Two covers on a spray drone end in a 2 mm wide edge that stands 4 mm above a flat deck, and one seal design must keep most of the spray out under both. Take x from the centreline and y inward from the edge's outer face. Beyond x = ±88 the edge lies at y = 0 to 2; within x = ±70 it steps inward, to y = 8 to 10 on the front cover and 12 to 14 on the rear one. On the rear deck, a battery socket up to 124 mm wide reaches back to y = 10.4 in the middle, bolt heads at x = ±96 reach y = -3.1, and 7.6 mm screw heads sit at x = ±141, y = 0.4. On the front deck a hatch opens at y = 10.9. 600 a year.

Closed-cell foam, 6 mm thick, is squeezed by a third in the 4 mm gap. That seals against spray without lifting the cover. A steel-rule die cuts it in one stroke and costs little enough for 600 a year.

One shape serves both covers because it is wider than either step needs: a strip of 272 x 20 mm with a notch of 128 x 13 mm in one long side. The full width lies under the outer stretches of the edge, and the 7 mm left beside the notch lies under the middle one. At the rear the battery socket stands in the notch. On each deck the strip is glued where the edge falls on it.

The strip ends 1.2 mm short of the screw heads, so the gap beyond them stays open. The corners are rounded by 3 mm.

CAD program (build123d, mm):

```python
"""Canopy seal. Lies under the cover's edge; at the rear the battery socket stands in its notch.

Here y points outward, against the brief's y. The origin, in the middle of the glued face, lies at the brief's y = 0.4 on the front deck and 7.9 on the rear one.
"""

from build123d import *

seal_size = (272, 20, 6)
seal_notch = (128, 13)
seal_r = 3


def mirrored(half):
    return half + [(-x, *rest) for x, *rest in half[::-1] if x]


def outline(corners, inset=0):
    """A face through corners (x, y) or (x, y, radius), shrunk by inset."""
    clockwise = sum(a[0] * b[1] - b[0] * a[1] for a, b in zip(corners, corners[1:] + corners[:1])) < 0
    with BuildSketch() as sketch:
        Polygon(*[corner[:2] for corner in (corners[::-1] if clockwise else corners)], align=None)
        for x, y, radius in [corner for corner in corners if corner[2:] and corner[2]]:
            fillet(sketch.vertices().sort_by_distance((x, y, 0))[0], radius)
        if inset:
            offset(amount=-inset)
    return sketch.face()


seal_corners = mirrored([(seal_notch[0] / 2, seal_size[1] / 2 - seal_notch[1], seal_r), (seal_notch[0] / 2, seal_size[1] / 2, seal_r),
                         (seal_size[0] / 2, seal_size[1] / 2, seal_r), (seal_size[0] / 2, -seal_size[1] / 2, seal_r)])

with BuildPart() as seal:
    extrude(outline(seal_corners), amount=seal_size[2])

result = seal.part
```
